Design the mount that holds a satellite antenna upright on the rear arm of a delivery aircraft, a painted tube 30 mm across that runs level. The antenna weighs 25 g and stands 59 mm high on a round base of 29 mm. In that base are two M3 threads, 8 mm deep and 20 mm apart along the tube, and a 2 mm lead leaves its centre. The tube must not be drilled, and the mount can be slid on from its end. Wind at 115 km/h puts about 1 N on the antenna, in rain and steady vibration. One goes on each of 100 aircraft a year.

With no hole allowed in the tube, the mount has to grip it. I use a slit collar, 38 mm outside and 14 mm long, with a 2 mm slit underneath and an M3 screw across two ears. The loads are tiny, so printed PA12 is strong enough and needs no tooling.

A tapering neck rises to a round seat, 26 mm across and 36 mm above the tube's axis. The seat is 9 mm thick at the screws, so M3 x 16 screws enter the antenna by 7 mm. They lie 10 mm from the middle, just outside the collar, and go in from below before the bracket slides on to the tube.

A slot 3.5 mm wide crosses the seat, so the lead can leave the antenna's centre sideways. Both bore ends are chamfered by 0.5 mm, which spares the tube's paint.

The model, in build123d:

```python
"""Antenna bracket. A slit collar on the arm, which runs along x, with the antenna's flat seat on a neck."""

from build123d import *

SIDES = (-1, 1)  # left, right
ARM_D = 30
M3_HOLE = 3.4
ANTENNA_Z = 36
COLLAR_W, COLLAR_D, COLLAR_EAR, COLLAR_SLIT, COLLAR_BOLT_Z = 14, 38, 12, 2, -23
CUT = Mode.SUBTRACT


def block(x, y, z):
    """A box between two values on each axis."""
    return Solid.make_box(abs(x[1] - x[0]), abs(y[1] - y[0]), abs(z[1] - z[0]), Plane((min(x), min(y), min(z))))


def rod(d, start, end):
    along = Vector(end) - Vector(start)
    return Solid.make_cylinder(d / 2, along.length, Plane(start, z_dir=along))


def turned(profile):
    """A half section of (diameter, z) points, revolved about Z."""
    return Solid.revolve(Face(Wire.make_polygon([(d / 2, 0, z) for d, z in profile])), 360, Axis.Z)


with BuildPart() as bracket:
    with BuildSketch(Plane.YZ):
        Circle(COLLAR_D / 2)
        with Locations((0, COLLAR_BOLT_Z)):
            RectangleRounded(COLLAR_EAR, 11, 1)
        Polygon((-17, 5), (17, 5), (11, ANTENNA_Z - 1), (-11, ANTENNA_Z - 1), align=None)
    extrude(amount=COLLAR_W / 2, both=True)
    add(turned([(0, ANTENNA_Z - 9), (23, ANTENNA_Z - 9), (26, ANTENNA_Z - 5), (26, ANTENNA_Z), (0, ANTENNA_Z)]))
    mouth = [(0, COLLAR_W / 2), (ARM_D + 1, COLLAR_W / 2), (ARM_D, COLLAR_W / 2 - 0.5)]
    add(Rot(0, 90, 0) * turned(mouth + [(d, -z) for d, z in mouth[::-1]]), mode=CUT)
    add(block((-COLLAR_W, COLLAR_W), (-COLLAR_SLIT / 2, COLLAR_SLIT / 2), (-COLLAR_D, 0)), mode=CUT)
    add(rod(M3_HOLE, (0, -COLLAR_EAR, COLLAR_BOLT_Z), (0, COLLAR_EAR, COLLAR_BOLT_Z)), mode=CUT)
    add(block((-1.75, 1.75), (-COLLAR_D, COLLAR_D), (ANTENNA_Z - 13, ANTENNA_Z)), mode=CUT)  # way for the lead
    for s in SIDES:
        add(rod(M3_HOLE, (s * 10, 0, ANTENNA_Z - 10), (s * 10, 0, ANTENNA_Z)), mode=CUT)

result = bracket.part
```
